A robot's wrist tilts between two fork cheeks. On one side a gearbox holds it; on the other it needs a journal, and a drive shaft for the next axis runs through that journal.

Zero is the wrist's face, positive outward. The wrist has a 28 mm bore and four M4 threads, 8.5 mm deep, on a 39 mm circle. In the fork sit a 50 × 58 × 4 lip seal from 1.5 to 5.5 and a 50 × 65 × 7 bearing from 6 to 13, which may slide in its housing. The 10 mm shaft needs two 10 × 22 × 6 bearings, at −1 to 5 and 13 to 19, with a 10 × 19 × 7 seal between them. A belt pulley on the shaft starts at 16; it is hollow there, 31 mm inside. Grease on the wrist side, a dry belt outside. The journal carries about 150 N at rest, several times that in fast moves. 800 a year.

Everything here shares one axis, so one turned piece in C45 carries it all. Steel suits the lip seal's track and a tight bearing seat.

A 28 mm spigot, 3 mm long, centres it in the wrist. The 50.01 mm journal then runs 13 mm under seal and bearing and is ground. A 54 mm collar, 2 mm wide, keeps the bearing on. Beyond it only a 28 mm nose remains, so it fits inside the pulley with 1.5 mm to spare and brings the outer shaft bearing up to the belt's edge.

Inside, two 22 mm seats hold the shaft's bearings, 14 mm apart at their centres, and a 19 mm bore between them holds the seal. The four M4 heads bear 8 mm below the collar's outer face, in holes that leave 1.75 mm of wall under the journal.

The model, in FreeCAD:

```python
"""Trunnion. z = 0 is the inner end of the spigot and z points outward, so the wrist's face, the brief's zero, lies at z = 3."""

import math
import FreeCAD as App
import Part
from FreeCAD import Vector

ORIGIN = Vector(0, 0, 0)
UP = Vector(0, 0, 1)
LEAD_IN = 0.5
SLIP = 0.04
TIGHT = 0.01  # a ball bearing, ordered with clearance C3, is tight on its shaft only; its outer ring slides in an H7 bore
CLEAR = {3: 3.4, 4: 4.5, 5: 5.5, 6: 6.6, 8: 9, 10: 11, 12: 13.5, 16: 18}
BEARING_50 = (50, 65, 7)
BEARING_10 = (10, 22, 6)
SEAL_10 = (10, 19, 7)
TRUNNION_PILOT, TRUNNION_BOLTS = 28, (39, 4, 4, 45)  # circle, count, thread, start


def polar(radius, angle, z=0):
    return Vector(radius * math.cos(math.radians(angle)), radius * math.sin(math.radians(angle)), z)


def ring(bolts, z=0):
    """The points of a bolt ring."""
    circle, count, thread, start = bolts
    return [polar(circle / 2, start + 360 * k / count, z) for k in range(count)]


def contour(steps, sign):
    """The (radius, z) line of a stepped outside (1) or bore (-1), with its edges chamfered."""
    line, z = [], 0
    for k, (d, long) in enumerate(steps):
        for near, end, way in ((k - 1, z, 1), (k + 1, z + long, -1)):
            drop = sign * (d - steps[near][0]) / 2 if 0 <= near < len(steps) else 1
            c = LEAD_IN if drop >= 1 else 0
            line += [(d / 2 - sign * c, end), (d / 2, end + way * c)][::way] if c else [(d / 2, end)]
        z += long
    return line


# steps (diameter, length), from z = 0 upward
outside = contour([(TRUNNION_PILOT - SLIP / 2, 3), (BEARING_50[0] + TIGHT, 13), (54, 2), (28, 4)], 1)
inside = contour([(BEARING_10[1], 8), (SEAL_10[1], 8), (BEARING_10[1], BEARING_10[2])], -1)
TRUNNION_SEAT, TRUNNION_COLLAR = 10, 18

points = [Vector(r, 0, z) for r, z in outside + inside[::-1]]
piece = Part.Face(Part.makePolygon(points + points[:1])).revolve(ORIGIN, UP, 360)

cutters = []
for p in ring(TRUNNION_BOLTS, TRUNNION_SEAT):
    # seats for screw heads
    cutters.append(Part.makeCylinder(7.5 / 2, TRUNNION_COLLAR - TRUNNION_SEAT, p))
    cutters.append(Part.makeCylinder(CLEAR[TRUNNION_BOLTS[2]] / 2, 7 + 1, p - UP * 7.5))

result = piece.cut(cutters)
Part.show(result)
```
